- Outer half of a robot wheel's gearbox: it encloses two gears in grease and carries the wheel's outer bearing and seal.
- Datum: wheel axis, at the joint face with the inner half; outwards and up are positive.
- Inner half: M5 threads at (±36, -19) and (±26, 72); 5 mm dowels at (±41, 36), standing out 10.
- Gears, from 1 to 17 out: 63 across on the axis, 39 across at 48 above it. The upper shaft ends at 20, with a circlip 21 across.
- Bearing 20 x 42 x 12, from 19 out, with 0.2 end float. Seal 20 x 35 x 7 outside it.
- The wheel's inner face is 28.5 out. Its recess, 94 across, ends at 44.5.
- The floor is 62.5 below the axis.
- Bearing load: 4,500 N when the wheel hits a sill at top speed.
- 200 a year.

Bearing seat and seal seat must share one axis, and the dowel holes must lie true to it, since they line the bearing up with the inner half. So all are milled from the inside in one set-up, along with the gear room. The part is then turned over for the outer boss. Milling 6061 needs no casting tool, which 200 pieces would hardly repay.

The gear room is two circles, of 34 and 22 mm radius, joined by tangents. It leaves 2.5 mm round both gears. A deeper pocket, 26 across and 22 deep, clears the circlip.

The body is 26 thick, 2.5 short of the wheel. A 54 mm boss carries on to 42, inside the wheel's recess, and leaves 6 mm of wall round the 42 mm bearing seat. At 4,500 N the seat sees 4,500 / (42 x 12) = 8.9 MPa.

Below the gear the wall is only 3 mm, which keeps the case 25.5 mm off the floor. Screw heads are sunk 5.5 mm, clear of the wheel.

The part in build123d (millimetres):

```python
"""Gear case."""

import math
from build123d import *

CLEAR = {3: 3.4, 4: 4.5, 5: 5.5, 6: 6.6, 8: 9, 10: 11, 12: 13}  # clearance holes by thread
LEAD_IN = 0.5


def row(count, pitch, x=0, y=0):
    """Evenly spaced points along X about x, y."""
    return [(x + (k - (count - 1) / 2) * pitch, y) for k in range(count)]


def turned(point, angle):
    c, s = math.cos(math.radians(angle)), math.sin(math.radians(angle))
    return (point[0] * c - point[1] * s, point[0] * s + point[1] * c, *point[2:])


ARM_Y = 156
ARM_T = 8
MODULE = 1.5
PINION_TEETH = 24
GEAR_TEETH = 40
GEAR_W = 16
CENTRES = MODULE * (PINION_TEETH + GEAR_TEETH) / 2
GEARBOX_W, GEARBOX_LOW, GEARBOX_TOP, GEARBOX_LOW_R, GEARBOX_TOP_R = 100, -37, 82, 30, 12
GEAR_COVER_Y, GEAR_COVER_T = ARM_Y + ARM_T, 14
CASE_Y, CASE_T, CASE_BOSS_D, CASE_BOSS_H = GEAR_COVER_Y + GEAR_COVER_T, 26, 54, 16
GEAR_ROOM_R, PINION_ROOM_R, GEAR_ROOM_DEPTH, CLIP_ROOM_D, CLIP_ROOM_DEPTH = 34, 22, 18.5, 26, 22
CASE_SCREWS = row(2, 72, y=-19) + row(2, 52, y=72)
DOWELS = row(2, 82, y=36)
DOWEL_D = 5
HEAD_ROOM_D = 9.5
HEAD_ROOM_DEPTH = 5.5
OUTER_BEARING = (20, 42, 12)
SEAL = (20, 35, 7)
SEAL_LIP_D = 26
SEAL_LIP = 3
SPACER_T = 1
COLLAR_T = 2
SLIP_FIT = 0.03
CASE_SEAT_D = OUTER_BEARING[1]
SHAFT_FLOAT = 0.2
GEAR_Y = CASE_Y + SPACER_T
OUTER_BEARING_Y = GEAR_Y + GEAR_W + COLLAR_T
SEAL_Y = CASE_Y + CASE_T + CASE_BOSS_H - SEAL_LIP - SEAL[2]
SEAT_FLOOR, SEAL_FLOOR = OUTER_BEARING_Y + OUTER_BEARING[2] + SHAFT_FLOAT - CASE_Y, SEAL_Y + SEAL[2] - CASE_Y  # depths in the gear case
UP = (Align.CENTER, Align.CENTER, Align.MIN)
CUT = Mode.SUBTRACT


def rod(d, low, high, points=((0, 0),), plane=Plane.XY, mode=Mode.ADD):
    """Round bars, or with CUT holes, between two heights over a plane, in the piece being built."""
    with Locations(*[plane.location * Pos(x, y, low) for x, y in points]):
        Cylinder(d / 2, high - low, align=UP, mode=mode)


def holes(d, low, high, points=((0, 0),), plane=Plane.XY):
    rod(d, low, high, points, plane, CUT)


def lead_in(d, z, way, points=((0, 0),), size=LEAD_IN):
    """A 45 degree chamfer at the mouths of holes that run from height z along way (1 or -1)."""
    with Locations(*[Location((x, y, z), (90 - 90 * way, 0, 0)) for x, y in points]):
        Cone(d / 2 + size, d / 2 - 0.1, size + 0.1, align=UP, mode=CUT)


def gearbox_outline():
    with BuildSketch() as outline:
        with Locations((0, (GEARBOX_LOW + GEARBOX_TOP) / 2)):
            Rectangle(GEARBOX_W, GEARBOX_TOP - GEARBOX_LOW)
        fillet(outline.vertices().group_by(Axis.Y)[-1], GEARBOX_TOP_R)
        fillet(outline.vertices().group_by(Axis.Y)[0], GEARBOX_LOW_R)
    return outline.sketch


def gear_room():
    """The grease room round gear and pinion: two circles and their tangents."""
    lean = math.degrees(math.asin((GEAR_ROOM_R - PINION_ROOM_R) / CENTRES))
    (x0, y0), (x1, y1) = turned((GEAR_ROOM_R, 0), lean), turned((PINION_ROOM_R, 0), lean)
    with BuildSketch() as room:
        Circle(GEAR_ROOM_R)
        with Locations((0, CENTRES)):
            Circle(PINION_ROOM_R)
        Polygon((x0, y0), (x1, y1 + CENTRES), (-x1, y1 + CENTRES), (-x0, y0), align=None)
    return room.sketch


top = CASE_T + CASE_BOSS_H
with BuildPart() as case:
    extrude(gearbox_outline(), CASE_T)
    rod(CASE_BOSS_D, CASE_T, top)
    extrude(gear_room(), GEAR_ROOM_DEPTH, mode=CUT)
    holes(CLIP_ROOM_D, 0, CLIP_ROOM_DEPTH, [(0, CENTRES)])
    holes(CASE_SEAT_D, 0, SEAT_FLOOR)
    holes(SEAL[1], 0, SEAL_FLOOR)
    holes(SEAL_LIP_D, 0, top)
    holes(CLEAR[5], 0, CASE_T, CASE_SCREWS)
    holes(HEAD_ROOM_D, CASE_T - HEAD_ROOM_DEPTH, CASE_T, CASE_SCREWS)
    holes(DOWEL_D + SLIP_FIT, 0, CASE_T, DOWELS)
    lead_in(CASE_SEAT_D, GEAR_ROOM_DEPTH, 1)
    lead_in(SEAL[1], SEAT_FLOOR, 1)
    lead_in(DOWEL_D, 0, 1, DOWELS)

result = case.part
```
